We need a shield over and around a mower's spinning disc. It keeps fingers and toes from the blades and stops a broken one, but grass must still reach them from ahead. It rises and falls with the cutter.

Heights are from the blades' plane, radii from the cutter's axis. The blade tips sweep 90 mm radius. The disc's parts reach 9.5 mm up, and its 33 mm hub flange reaches 12.3 mm; within 17 mm radius the hub goes on up to the motor. The motor's cup above is 60 mm across with its underside at 23 mm. From it hang four bosses at 25.5 mm radius, 90° apart, 6 mm in diameter, ending at 16 mm, with 2.2 mm pilots.

At the highest setting the chassis floor comes down to 28.5 mm. Caster wheels swing to within 113 mm of the axis, about 29° either side of straight ahead. At the lowest setting the blades run 25 mm above the ground.

A loose blade is 35 × 18 × 0.6 mm, weighs 2.5 g and leaves at 26 m/s. Wet grass, stones, frost. 30,000 a year.

A broken blade carries ½ × 0.0025 kg × (26 m/s)² = 0.8 J. Tough, cheap PP takes that by giving way, and wet grass comes off it easily. For the frost it must be an impact copolymer, as plain PP turns brittle near 0 °C. Injection moulding forms shield and comb in one piece.

The shield is a shallow cone with a wall of 2.2 to 2.5 mm, from 23 mm high near the cup down to a skirt of 97 mm radius. A dish in its middle drops to the cup's bosses, with a 36 mm hole for the hub. Four collars in the dish slip over the bosses, so the guard centres itself before its screws go in.

A full skirt below the blades would push the grass flat. Instead, teeth 3 mm thick hang from the rim to 6 mm below the blades, with gaps of about 10 mm. They stand all round, and the grass comes in between them. Their inner faces stand 4.8 mm outside the blade tips, and at the lowest setting they still clear the ground by 19 mm.

The front needs its teeth too: the rim ends 4 mm above the blades' plane, so with nothing below it for 90° a loose blade that flies forward would not be stopped, and toes from ahead could reach the tips, 7 mm inside the rim. Eleven teeth close these 90°, 7.5° apart like the rest: their gaps of about 10 mm hold back toes and fingers as well as the 18 mm wide blade. Seven teeth would leave gaps of about 16 mm, which let a finger through. The teeth bar less than a quarter of the front, so the grass still gets in. They reach 102.8 mm from the axis and clear the caster wheels by 10 mm.

The model, in CadQuery:

```python
"""Guard. A shield over the disc. Collars in its dish find the cup's four bosses, and a comb on its rim reaches below the blades.
Heights are from the ground, with the blades' plane at 40; the cutter's axis is Z, and the front is at -x."""

import math
import cadquery as cq

WALL = 2.5
DRAFT = 1
SMALL_BOSS_D = 6
SMALL_CLEAR_D = 3.3
CUT_Z = 40
GUARD_R = 97
CUP_D = 60
CUP_Z = (63, 126)
GUARD_DISH_Z, GUARD_HOLE_R, GUARD_SCREW_R = 56, 18, 25.5
COMB, COMB_Z, COMB_PITCH = (8, 3), CUT_Z - 6, 7.5  # teeth 10 apart fence the blades in all round; the grass comes in between them


def slope(degrees):
    return math.tan(math.radians(degrees))


def rod(d, first, last, draft):
    """An upright round of diameter d at the height first; a positive draft widens it toward last."""
    height = abs(last - first)
    return cq.Solid.makeCone(d / 2, d / 2 + height * slope(draft), height, cq.Vector(0, 0, first), cq.Vector(0, 0, last - first))


def rounded(length, width, radius, z):
    """A rectangle with round corners, at the height z."""
    return cq.Sketch().rect(length, width).vertices().fillet(radius).moved(cq.Location(cq.Vector(0, 0, z)))


def pad(length, width, radius, first, last, draft=DRAFT):
    """An upright block with round corners, of the given size at the height first; a positive draft widens it toward last."""
    more = abs(last - first) * slope(draft)
    return (
        cq.Workplane()
        .placeSketch(rounded(length, width, radius, first), rounded(length + 2 * more, width + 2 * more, max(radius + more, 0.2), last))
        .loft(ruled=True)
    )


def guard_screws(z=0):
    return cq.Workplane(origin=(0, 0, z)).polarArray(GUARD_SCREW_R, 0, 360, 4)


top, low, dish, r, (long, t) = CUP_Z[0], CUT_Z + 4, GUARD_DISH_Z, CUP_D / 2, COMB

shield = (
    cq.Workplane("XZ")
    .polyline([
        (GUARD_HOLE_R, dish), (r - 1.1, dish), (r - 0.8, top), (r + 2, top),
        (GUARD_R - 8, low + 11), (GUARD_R - 0.6, low + 7), (GUARD_R, low), (GUARD_R - 2.2, low), (GUARD_R - 2.7, low + 5.6),
        (GUARD_R - 8.7, low + 8.8), (r + 1.8, top - WALL), (r + 1.3, dish - WALL), (GUARD_HOLE_R, dish - WALL),
    ])
    .close()
    .revolve(360, (0, 0, 0), (0, 1, 0))
)

# each tooth narrows both ways from the rim's lower edge
spots = cq.Workplane().polarArray(GUARD_R - 2.2 + long / 2, 0, 360, round(360 / COMB_PITCH))
comb = spots.eachpoint(pad(long, t, 1, low, COMB_Z, -DRAFT)).add(spots.eachpoint(pad(long, t, 1, low, low + 5, -DRAFT)))

# collars, each with a tapered seat for a boss and a hole for its screw
collars = guard_screws().eachpoint(rod(SMALL_BOSS_D + 3, dish + 2, dish - 1, DRAFT / 2))
seats = guard_screws().eachpoint(rod(SMALL_BOSS_D + 0.2, dish, dish + 2, 5))
holes = guard_screws(dish - WALL).circle(SMALL_CLEAR_D / 2).extrude(WALL)

result = shield.union(comb).union(collars).cut(seats).cut(holes)
```
